Between a ball screw's thrust shoulder and its first thrust bearing, something must carry up to 1,740 N of axial force while turning at 8,400 rpm.

Positions are from the shoulder's face, toward the bearing:
- Shoulder: a hexagon 11 mm across flats. The screw continues as a 5.99 mm journal.
- Bearing: its inner ring starts at 4.3 mm and offers a face from 10 to 13.6 mm diameter. The outer ring stands still.
- A fixed steel floor lies from 0.3 to 2.3 mm, with a 10.6 mm hole. Behind it the space is 19 mm across.
- A nut on the journal's far end clamps shoulder, part, inner rings and rotor sleeve together. The axial force acts either way.

The part must not touch the floor and must keep the screw square to the bearing. Grease is present. 24 are needed each year.

The way through the floor is a 10.6 mm hole, but the ring to be pressed only begins at 10 mm diameter. A plain tube would pass the hole and miss the ring, so the collar is stepped.

Its nose is 10 mm across, 0.3 mm clear of the hole all round. Past the floor it widens to 13.5 mm, which covers the inner ring's face and stays off the outer ring. This head is 1.5 mm thick and leaves 0.5 mm to the floor.

The nut must clamp with at least 1,740 N, or the shoulder could lift off the collar when the force pulls. At that clamp, a push of 1,740 N brings the collar's load to 3,480 N at most. The nose's end face, between its chamfers, has 35 mm²: that gives 100 MPa, under half the yield strength of 303 stainless, about 240 MPa. But the usual 10 Nm for an M6 nut would clamp with some 8,300 N, and with the push the nose would yield, at 290 MPa. So the nut gets 4 Nm more than it takes to run on: 3,300 N, give or take 30%. That is 2,300 N at least, and at most 4,300 N, which with the push makes 170 MPa. It is turned from bar, and the 6 mm bore is reamed to slide on the journal. The two ends are then faced parallel, since any wedge between them would tilt the screw against its bearings.

The part in FreeCAD (millimetres):

```python
"""Bearing collar."""

import FreeCAD as App
import Part
from FreeCAD import Vector

LEAD_IN = 0.3
JOURNAL_D = 6
HEXAGON_T = 4.5
HEXAGON_X = -4.8
THRUST_X = 4
COLLAR_NOSE_D, COLLAR_T, SHOULDER_D = 10, 1.5, 13.5


def turned(*points):
    """A body of revolution about Z, from (diameter, z) corners."""
    corners = [Vector(d / 2, 0, z) for d, z in points]
    section = Part.Face(Part.makePolygon(corners + corners[:1]))
    return section.revolve(Vector(0, 0, 0), Vector(0, 0, 1), 360)


COLLAR_X = HEXAGON_X + HEXAGON_T
COLLAR_LENGTH = THRUST_X - COLLAR_X
SLEEVE_BORE = JOURNAL_D

step, c = COLLAR_LENGTH - COLLAR_T, LEAD_IN
collar = turned((SLEEVE_BORE + 2 * c, 0), (COLLAR_NOSE_D - 2 * c, 0), (COLLAR_NOSE_D, c), (COLLAR_NOSE_D, step), (SHOULDER_D, step),
                (SHOULDER_D, COLLAR_LENGTH), (SLEEVE_BORE, COLLAR_LENGTH), (SLEEVE_BORE, c))

result = collar
Part.show(result)
```
